A robot's forearm ends in a 214 mm round casting, and a bought reducer must be clamped against its end face. We lack the part on the far side of the reducer's flange that takes the clamping screws.

Measure from the casting's end face toward the tool. The reducer's flange lies at 0 to 16 mm, 192 mm across, with twelve 9 mm holes on a 173 mm circle. Beyond it the body is 152 mm across. A rotating fork begins at 38 mm and must not be touched. Twelve M8 screws arrive through casting and flange, each tightened to about 30 kN. The reducer's torque peaks at 2 kN m.

A zeroing feeler must find a small conical notch in the rim, 16 mm from the casting and midway between two screws. Cleaning spray and dust reach the outside, so the flange should not stand exposed. 400 pieces a year.

In effect this is one nut for twelve screws. Loose nuts would be hard to hold in the narrow gap before the fork, so a ring carries all the threads.

It is turned from thick 6061-T6 tube, tapped and painted. The web beyond the flange is 20 mm thick, which gives the M8 threads 2.5 diameters in aluminium and leaves 2 mm to the fork. Its 152 mm bore centres on the reducer's body.

A skirt reaches back over the flange with 0.5 mm of radial play. It is 15.5 mm long against the flange's 16 mm, so the screws clamp the flange and never the skirt. The outside is 214 mm, flush with the casting, so that no ledge collects dust. The notch is drilled into this rim.

CAD program (FreeCAD, mm):

```python
"""Wrist collar. Z runs toward the tool, and the casting's end face lies at z = -388."""

import math
import FreeCAD as App
import Part
from FreeCAD import Vector

WRIST_L = 542


def polar(r, angle, about=(0, 0)):
    return about[0] + r * math.cos(math.radians(angle)), about[1] + r * math.sin(math.radians(angle))


def ring(r, count, start=0):
    return [polar(r, start + 360 * k / count) for k in range(count)]


CYCLO_BODY = 152
CYCLO_FLANGE = 192
CYCLO_FLANGE_Z = (26, 42)
CYCLO_CASE_HOLES = ring(86.5, 12, 15)


def gauge_notch(y, z, d=6, depth=0.3, point=140):
    """The conical reference notch, which lies under the feeler when the robot's joint stands at zero."""
    r = d / 2
    tip = y - depth - r / math.tan(math.radians(point / 2))
    points = [Vector(0, tip, z), Vector(r, y - depth, z), Vector(r, y + 0.2, z), Vector(0, y + 0.2, z)]
    face = Part.Face(Part.makePolygon(points + points[:1]))
    return face.revolve(Vector(0, 0, z), Vector(0, 1, 0), 360)


NECK_R = 107
FORK_REAR = -350
A4_FACE = -346
A4_GAUGE_X = -372
ROOT_L = WRIST_L + A4_FACE - CYCLO_FLANGE_Z[1]
COLLAR_X = A4_FACE - CYCLO_FLANGE_Z[0]

start = ROOT_L - WRIST_L + 0.5
end = FORK_REAR - 2
edge = 1
flange_r = (CYCLO_FLANGE + 1) / 2
body_r = CYCLO_BODY / 2

# The (r, z) outline, every sharp edge chamfered
profile = [
    (NECK_R - edge, start),
    (NECK_R, start + edge),
    (NECK_R, end - edge),
    (NECK_R - edge, end),
    (body_r + edge, end),
    (body_r, end - edge),
    (body_r, COLLAR_X + edge),
    (body_r + edge, COLLAR_X),
    (flange_r, COLLAR_X),
    (flange_r, start + edge),
    (flange_r + edge, start),
]
points = [Vector(r, 0, z) for r, z in profile]
face = Part.Face(Part.makePolygon(points + points[:1]))
piece = face.revolve(Vector(0, 0, 0), Vector(0, 0, 1), 360)

# case screws, M8 right through the collar
case_screws = [Part.makeCylinder(8 / 2, 23 + 0.2, Vector(x, y, COLLAR_X - 0.2)) for x, y in CYCLO_CASE_HOLES]
piece = piece.cut(case_screws)

# A4 notch
piece = piece.cut(gauge_notch(NECK_R, A4_GAUGE_X))

result = piece
Part.show(result)
```
